A four-wheeled toy robot steers by running its left wheels against its right ones. Its front tyres must therefore slide sideways easily, with a friction of about 0.3 on a smooth floor, while the rear ones grip.

- The axle stands 32.5 mm above the floor.
- Depths count from the hub's outer face. The hub's flange is 53 mm across and 1.5 mm thick. On its back stand five lugs, 5 mm wide and 1 mm high, between radii 25.2 and 26.3 mm. Inside them a spigot, 46.1 mm across, reaches through the tyre into the disc's drum, to depth 6.5 mm.
- A disc closes the wheel from the other side. Its flange is 53.7 mm across, at depths 18.5 to 20 mm. Its drum, at radii 23.1 to 24.6 mm, ends at depth 3.5 mm.
- Disc and hub are joined after the tyre is on.
- Torque: up to 0.06 N m, with the motor stalled.
- A child pulls the tyre toward the disc with 90 N.

Polypropylene is hard and slippery enough to slide in a turn, and tough enough for drops. The tyre is injection moulded.

An inward web, 2 mm thick, fills the space between the hub's flange and the end of the disc's drum. Joining hub and disc traps it, so the tyre needs no glue and a 90 N pull ends on the drum. Pockets in the web fit over the five lugs. At 25.75 mm radius they pass 0.06 N m with about 2.3 N in all.

The tread is crowned to 65 mm across in the middle, so the tyre touches the floor on a narrow band and its edges do not catch as it slides sideways.

At the disc's side a bead narrows the bore from 28 to 27.1 mm radius and closes the gap round the disc's flange to 0.25 mm. That is a 3% undercut, shallow enough for the warm tyre to be stripped off its core, so the mould needs no collapsing parts.

CAD program (CadQuery, mm):

```python
"""Front tyre. The hub's outer face lies at Z = 0, and depths run toward -Z."""

import math
import cadquery as cq

DRAFT = 0.6
WHEEL_R = 32.5
FRONT_W = 20
HUB_R = 26.5
DISC_T = 1.5
FRONT_DISC_R, TYRE_PLAY = 26.85, 0.25  # the hard tyre strips off its core, so its bead is shallow
SPOKES = 5
RIM_IN = 23.1
TYRE_KEY, TYRE_KEY_H = (25.2, 26.3, -2.5, 2.5), 1


def tyre_key(play=0.0):
    """A lug behind the hub's flange, which turns the tyre. It has its sizes at its tip."""
    x0, x1, y0, y1 = TYRE_KEY
    root, tip = -DISC_T + 0.2, -DISC_T - TYRE_KEY_H - play
    length, width = x1 - x0 + 2 * play, y1 - y0 + 2 * play
    grown = (root - tip) * math.tan(math.radians(DRAFT))
    return (
        cq.Workplane("XY", origin=((x0 + x1) / 2, (y0 + y1) / 2, tip))
        .rect(length, width)
        .workplane(offset=root - tip)
        .rect(length + 2 * grown, width + 2 * grown)
        .loft(ruled=True)
    )


middle, web = -FRONT_W / 2, -DISC_T - 2
crown = [(HUB_R + TYRE_PLAY, 0.1), (29.2, 0.3), (31, -0.9), (31.9, -4), (WHEEL_R, middle)]
far = [(FRONT_DISC_R + TYRE_PLAY, -FRONT_W - 0.1)] + [(r, -FRONT_W - z) for r, z in crown[1:-1]]

tyre = (
    cq.Workplane("XZ")
    .moveTo(*crown[0])
    .spline(crown[1:] + far[::-1], includeCurrent=True)
    .lineTo(FRONT_DISC_R + TYRE_PLAY, 1.2 - FRONT_W)
    .lineTo(28, 3.2 - FRONT_W)
    .lineTo(27.82, web)
    .lineTo(RIM_IN + TYRE_PLAY, web)
    .lineTo(RIM_IN + TYRE_PLAY, -DISC_T)
    .lineTo(HUB_R + TYRE_PLAY, -DISC_T)
    .close()
    .revolve(360, (0, 0, 0), (0, 1, 0))
)

key = tyre_key(0.05)
for k in range(SPOKES):
    tyre = tyre.cut(key.rotate((0, 0, 0), (0, 0, 1), 360 * k / SPOKES))

result = tyre
```
